The top of a drone's arm fork is a field of open ribbed pockets that would collect spray. A cover is wanted, which also carries the screw heads. Datum: the fork's flat top, where its two branch axes cross; x outward.
- The pockets lie between x -34 and 0 and reach y ±35.5. Hinge bosses, 11 mm across, stand at x 10.9, y ±31.8.
- M4 button-head hinge bolts pass through those bosses, with heads 7.6 mm across.
- M3 bolts at x -18.5, y ±11; M3 screws at x -28 and -10, y 0; a 2.9 mm tapping screw at x 5, y 0.
- Lock sleeves begin 37 mm along each branch, at ±40.8°, and stand 0.8 mm above the fork's top. The cover must not touch them.
- Pesticide mist, sun, knocks in transport.
- 40,000 a year.

A cover under seven screw heads needs stiffness more than strength, and glass-filled nylon, injection moulded, gives that at 2 mm. A rim 1.4 mm wide and 0.8 mm high stiffens the edge. Without a gap it would make the level top a tray: about 26 cm² by 0.8 mm, or 2 mL of spray, would stand where the cover should shed it. So the rim is cut down to the 2 mm plate in two places: 28 mm wide along the straight back edge, where the spray runs off over the round arm, and 10 mm wide at the nose, to reach past the round boss, which would stand only 0.6 mm behind an unbroken rim. The long slanting edges keep their rim, as a gap there would drip into the pockets.

The outline runs from x -34 to 29 and to y ±40 before its corners are rounded to 4 mm, so it covers most of the branch roots and the pockets, but for a strip up to 1 mm wide along their slanting outer edge, where they are open at the side anyway. Toward the lock sleeves it stops about 1 mm short, measured along the branch.

The hinge bolts get 4.2 mm holes with seats 8 mm across and 1 mm deep, which half sink their heads. The other holes are plain, 3.4 mm. A low round boss between the branches and two short ribs complete the top.

CAD program (CadQuery, mm):

```python
"""Fork cap."""

from math import atan2, cos, degrees, radians, sin
import cadquery as cq

WHEELBASE = 1500
MOTOR_ANGLE = 22.5  # to each side of an arm
FORK_R = 360
MOTOR_X = WHEELBASE / 2 * cos(radians(MOTOR_ANGLE)) - FORK_R
MOTOR_Y = WHEELBASE / 2 * sin(radians(MOTOR_ANGLE))
SPLAY = degrees(atan2(MOTOR_Y, MOTOR_X))
CLEAR_3 = 3.4
FORK_BACK = -34
FORK_OUTLINE = [(29, 7), (19, 13), (21, 31), (11, 40), (FORK_BACK, 17)]
FORK_BOLTS = [(-18.5, -11), (-18.5, 11)]
CAP_SCREWS = (-28, -10, 5)
FORK_NOSE = 20
CAP_T = 2
CAP_RECESS = 1
HINGE_PIN = (29, 17)  # along and across the branch
PIN_HOLE_D = 4.2


def mirrored(points):
    """A closed outline from its half on the +y side."""
    return [*points, *((x, -y) for x, y in reversed(points))]


def turned(x, y, angle):
    return x * cos(radians(angle)) - y * sin(radians(angle)), x * sin(radians(angle)) + y * cos(radians(angle))


HINGE_PINS = [turned(HINGE_PIN[0], hand * HINGE_PIN[1], hand * SPLAY) for hand in (-1, 1)]

top = cq.Workplane("XY", origin=(0, 0, CAP_T))

cap = (
    cq.Workplane("XY")
    .polyline(mirrored(FORK_OUTLINE))
    .close()
    .extrude(CAP_T + 0.8)
    .edges("|Z")
    .fillet(4)
    .faces(">Z")
    .wires()
    .toPending()
    .offset2D(-1.4)
    .cutBlind(-0.8)
)
cap = cap.cut(top.polyline(mirrored([(30, 5), (0, 5), (0, 14), (-35, 14)])).close().extrude(0.8))  # the rim's drain gaps, at the nose and the back
cap = cap.union(top.moveTo(FORK_NOSE, 0).circle(14 / 2).extrude(1.5, taper=20))
for hand in (-1, 1):
    cap = cap.union(top.moveTo(0, hand * 18).slot2D(22, 2, hand * 28).extrude(1))
cap = (
    cap.copyWorkplane(top)
    .pushPoints([*FORK_BOLTS, *((x, 0) for x in CAP_SCREWS)])
    .hole(CLEAR_3)
    .copyWorkplane(top)
    .pushPoints(HINGE_PINS)
    .cboreHole(PIN_HOLE_D, 8, CAP_RECESS)
)

result = cap
```
